This part closes the front of a wall cabinet for acid valves, around its door, and carries the door's hinges.

Datum: middle of the width, lower edge, outer front plane.

1. Sides: 10 mm polypropylene, outer faces 750 mm apart. Roof: same sheet, top at 615 mm. Floor: same sheet, mid-thickness at 62 mm in the middle, falling 1.5 degrees to the right. All their front edges lie 7 mm behind the front plane.
2. These panels must find their places without jigs. The floor joint holds leaked acid.
3. Drains under the floor stay hidden down to the lower edge.
4. Door: 656 × 473 × 9.53 mm, corner radius 20 mm, centred at 344 mm height, flush outside. A jamb on this part's rear stops it after at most 0.5 mm.
5. Hinge threads: M5, 345.5 mm right, at 168.5, 196.5, 491.5 and 519.5 mm; screws come from inside. The open door pulls the upper hinge with 45 N.
6. Acid vapour, 15 to 40 °C.
7. 40 a year.

The thickness follows from the door. A 9.53 mm door that lies flush in a 10 mm sheet has 0.47 mm behind it before it meets the jamb, inside the 0.5 mm allowed.

I rout the frame in one piece from polypropylene sheet. It stands the vapour without a coating and welds to the other panels, which makes the floor joint tight.

The opening is 659 × 476 mm with 21.5 mm corners, so the gap round the door is an even 1.5 mm. That leaves 45.5 mm of sheet at each side, enough for the hinge holes to sit 16 mm from the opening. They are 5.5 mm, for M5.

On the rear, seats 3 mm deep take the edges of sides, roof and floor. The floor's seat is cut at 1.5 degrees, so the frame itself sets the fall. The sheet runs on below it to the lower edge and hides the drains. The outer front edges are rounded to 3 mm.

CAD program (build123d, mm):

```python
"""Front. x points right and y up from the brief's datum, but z = 0 is the rear face, and the outer front plane is z = 10."""

from collections import namedtuple
from build123d import *

CLEARANCE = {3: 3.4, 4: 4.5, 5: 5.5, 6: 6.6}  # ISO 273 holes, by the screw's thread
WIDTH = 750
HEIGHT = 615
FRONT_EDGE_R = 3
WALL = 10
INNER_W = WIDTH - 2 * WALL
FLOOR_Z, FLOOR_FALL = 62, 1.5  # middle of the floor, and its fall to the right in degrees
DADO, DADO_PLAY, DADO_R = 3, 0.2, 3.5  # routed seats that locate the panels for welding
FLOOR_L = INNER_W + 2 * DADO
Seat = namedtuple("Seat", "x y width height")  # one that runs out at an edge of its panel, or into another seat
SHELL_SEATS = [*[Seat(s * (INNER_W + WALL + DADO_PLAY) / 2, HEIGHT / 2, WALL + DADO_PLAY, HEIGHT + 2 * WALL) for s in (-1, 1)],
               Seat(0, HEIGHT - (WALL - DADO_PLAY) / 2, WIDTH, WALL + DADO_PLAY)]  # of sides and roof
DOOR_W, DOOR_H, DOOR_R, DOOR_Z, DOOR_GAP = 656, 473, 20, 344, 1.5
DOOR_RECESS = (DOOR_W + 2 * DOOR_GAP, DOOR_H + 2 * DOOR_GAP, DOOR_R + DOOR_GAP)
HINGE_X, HINGE_SPAN = 328.5, 323
HINGE_ZS = [DOOR_Z + HINGE_SPAN / 2, DOOR_Z - HINGE_SPAN / 2]
HINGE_HOLE_X = 17
HINGE_HOLE_SPAN = 28
HINGE_SCREW_ZS = [z + s * HINGE_HOLE_SPAN / 2 for z in HINGE_ZS for s in (1, -1)]
CUT = Mode.SUBTRACT


def sloping_dado(z):
    """The floor's seat, drawn at height z; it ends behind the sides."""
    with BuildSketch(Plane.XY.offset(z)) as dado:
        with Locations(Location((0, FLOOR_Z + DADO_PLAY / 2), -FLOOR_FALL)):
            RectangleRounded(FLOOR_L + 2 * DADO_R, WALL + DADO_PLAY, DADO_R)
    return dado.sketch


def panel_seats(z, *seats):
    """The rebates and dados that take the edges of other panels, drawn at height z."""
    with BuildSketch(Plane.XY.offset(z)) as outline:
        for seat in seats:
            with Locations((seat.x, seat.y)):
                Rectangle(seat.width, seat.height)
    return outline.sketch


with BuildPart() as front:
    with BuildSketch():
        Rectangle(WIDTH, HEIGHT, align=(Align.CENTER, Align.MIN))
        with Locations((0, DOOR_Z)):
            RectangleRounded(*DOOR_RECESS, mode=CUT)
    extrude(amount=WALL)
    fillet(front.faces().sort_by(Axis.Z)[-1].outer_wire().edges(), FRONT_EDGE_R)
    for seats in (sloping_dado(0), panel_seats(0, *SHELL_SEATS)):
        extrude(seats, amount=DADO, mode=CUT)
    with Locations(*[(HINGE_X + HINGE_HOLE_X, z) for z in HINGE_SCREW_ZS]):
        Hole(CLEARANCE[5] / 2)

result = front.part
```
